The rear end of a vacuum oven's heated chamber needs a permanent closure.

- The chamber's shell is 415 × 345 inside, of 3.42 sheet, with inside corner radii of 15. The closure meets its rear edge.
- Outside pressure 0.101 MPa: 415 × 345 × 0.101 = 14.5 kN in all.
- Two upright stiffening ribs, each 30 wide, will stand on the outside, centred 70 to either side of the middle.
- All pipes and probes enter through a side wall.
- The shelves stop against the inside when pushed home.
- Hot vapour inside, walls up to 265 °C; the inside is wiped clean after each batch.
- The joint must be gas-tight. 600 a year.

With two ribs to lean on, a flat plate is enough, and it costs no depth as a dished end would. It is laser-cut from 3.42 mm 304 stainless, the shell's own thickness, so both sides of the seam take the same weld heat.

The widest free strip lies between a rib and the side wall: 207.5 − 70 − 15 = 122.5. Fixed at both edges it sees 0.101 × 122.5² ÷ (2 × 3.42²) = 65 MPa.

The outline is 421.8 × 351.8 with corner radii of 18.4, exactly the outside of the shell. The plate therefore covers the shell's edge, can be lined up by touch, and is TIG-welded along an outside corner that is open all round.

There are no holes, since every pipe goes through the side. The plate is polished and passivated after welding, which leaves a smooth face to wipe and for the shelves to stop against.

The model, in build123d:

```python
"""Chamber back."""

from build123d import *

T_WALL = 3.42
CHAMBER_WIDTH = 415
CHAMBER_HEIGHT = 345
CHAMBER_RADIUS = 15
WALL_X, WALL_Z = CHAMBER_WIDTH / 2 + T_WALL, CHAMBER_HEIGHT / 2 + T_WALL


def slab(width, height, radius, start, end, at=((0, 0),), plane=Plane.XY, mode=Mode.ADD):
    with BuildSketch(plane.offset(start)) as outline:
        with Locations(*at):
            RectangleRounded(width, height, radius) if radius else Rectangle(width, height)
    extrude(outline.sketch, end - start, dir=plane.z_dir, mode=mode)


with BuildPart() as back:
    slab(2 * WALL_X, 2 * WALL_Z, CHAMBER_RADIUS + T_WALL, 0, T_WALL)

result = back.part
```
